Design the arm that carries one front motor of a small quadcopter; the same piece must serve left and right. From the motor's axis, two M2 screws hold its root at 79.5 mm inward and 20 mm back, and at 94 mm inward and 24 mm back. There it is clamped in a 4 mm gap between two plates; the lower reaches 4.5 mm past the outer screw, the upper 6.2 mm.

The motor stands on top on four M2 screws on a 12 mm circle. Its shaft and a 6 mm clip project 1.8 mm below its foot. Full thrust is 5.8 N upward, and the motor should rise less than 1 mm. Motor and propeller weigh about 17 g. Three thin leads are taped along one edge, between 18 and 74 mm from the motor. We need 400 a year, for outdoor use in dry air.

Stiffness sets this arm, so I want metal at the root and little elsewhere. It is routed from 4 mm 7075-T6, which fills the gap between the plates, and is 8.5 mm wide. Three slots under the tape leave rails that grow from 1.5 mm to about 2.4 mm toward the root. At the last slot full thrust gives 5.8 × 70 / (4.8 × 16 / 6) = 32 MPa, far below yield, and the motor rises about 0.5 mm. A fourth slot lies between the root screws.

The slot corners have a 1.7 mm radius, which a 3.175 mm cutter can follow. The motor pad has four lobes round its screws and a 6.6 mm hole that clears the clip.

Both faces are flat and every hole goes straight through, so the arm turned over fits the other side. The two root holes are 2.15 mm, since they also set the arm's direction.

CAD program (CadQuery, mm):

```python
"""Front arm."""

import math
import cadquery as cq

ARM_T = 4
ARM_W = 8.5
RAIL_OUT, RAIL_IN, RIB, ROOT_SLOT_W, ROOT_SLOT_FROM = 1.5, 2.5, 2, 4, 5.2
FRONT_MOTOR = (110, -71)
FRONT_POST = (16, -47)
FRONT_BOLT = (30.5, -51)
M2_CLEAR = 2.2
M2_CLOSE = 2.15  # an arm's two screws also locate it, to about a degree
PAD_LOBE_AT, PAD_LOBE_R, PAD_HOLE = 6.5, 3.6, 6.6
MOTOR_PCD = 12  # standard motor foot: four M2 on a 12 mm circle
TAPE_FROM = 18
FRONT_TAPE_TO = 74


def heading(a, b):
    return math.degrees(math.atan2(b[1] - a[1], b[0] - a[0]))


motor = FRONT_MOTOR
post = FRONT_POST
bolt = FRONT_BOLT
tape_to = FRONT_TAPE_TO
slots = 3

frame = cq.Plane(origin=(*motor, 0), xDir=cq.Vector(*motor, 0) - cq.Vector(*bolt, 0), normal=(0, 0, 1))
post, bolt = (frame.toLocalCoords(cq.Vector(*p, 0)) for p in (post, bolt))
first, pitch, root = TAPE_FROM + 2.5, (tape_to - TAPE_FROM - 5 + RIB) / slots, post - bolt
root_angle = heading(post.toTuple(), bolt.toTuple())


def half_slot(u):
    return ARM_W / 2 - RAIL_OUT - (RAIL_IN - RAIL_OUT) * (u - first) / (FRONT_TAPE_TO - first)


def plate():
    return cq.Workplane("XY")


arm = (
    plate().pushPoints([(bolt * 0.5).toTuple()]).slot2D(bolt.Length + ARM_W, ARM_W).extrude(ARM_T)
    .union(
        plate().pushPoints([((post + bolt) * 0.5).toTuple()])
        .slot2D(root.Length + ARM_W, ARM_W, root_angle).extrude(ARM_T)
    )
    .union(plate().circle(PAD_LOBE_AT - 0.5).extrude(ARM_T))
    .union(plate().polarArray(PAD_LOBE_AT, 45, 360, 4).circle(PAD_LOBE_R).extrude(ARM_T))
    .cut(plate().circle(PAD_HOLE / 2).extrude(ARM_T))
    .cut(plate().polarArray(MOTOR_PCD / 2, 45, 360, 4).circle(M2_CLEAR / 2).extrude(ARM_T))
    .cut(plate().pushPoints([post.toTuple(), bolt.toTuple()]).circle(M2_CLOSE / 2).extrude(ARM_T))
)

for k in range(slots):
    a, b = first + k * pitch, first + (k + 1) * pitch - RIB
    corners = [(-u, side * half_slot(u)) for u, side in ((a, 1), (b, 1), (b, -1), (a, -1))]
    arm = arm.cut(plate().polyline(corners).close().extrude(ARM_T).edges("|Z").fillet(1.7))

arm = arm.cut(
    plate().pushPoints([(bolt + root * 0.5).toTuple()])
    .slot2D(root.Length - 2 * ROOT_SLOT_FROM + ROOT_SLOT_W, ROOT_SLOT_W, root_angle)
    .extrude(ARM_T)
)

result = arm
```
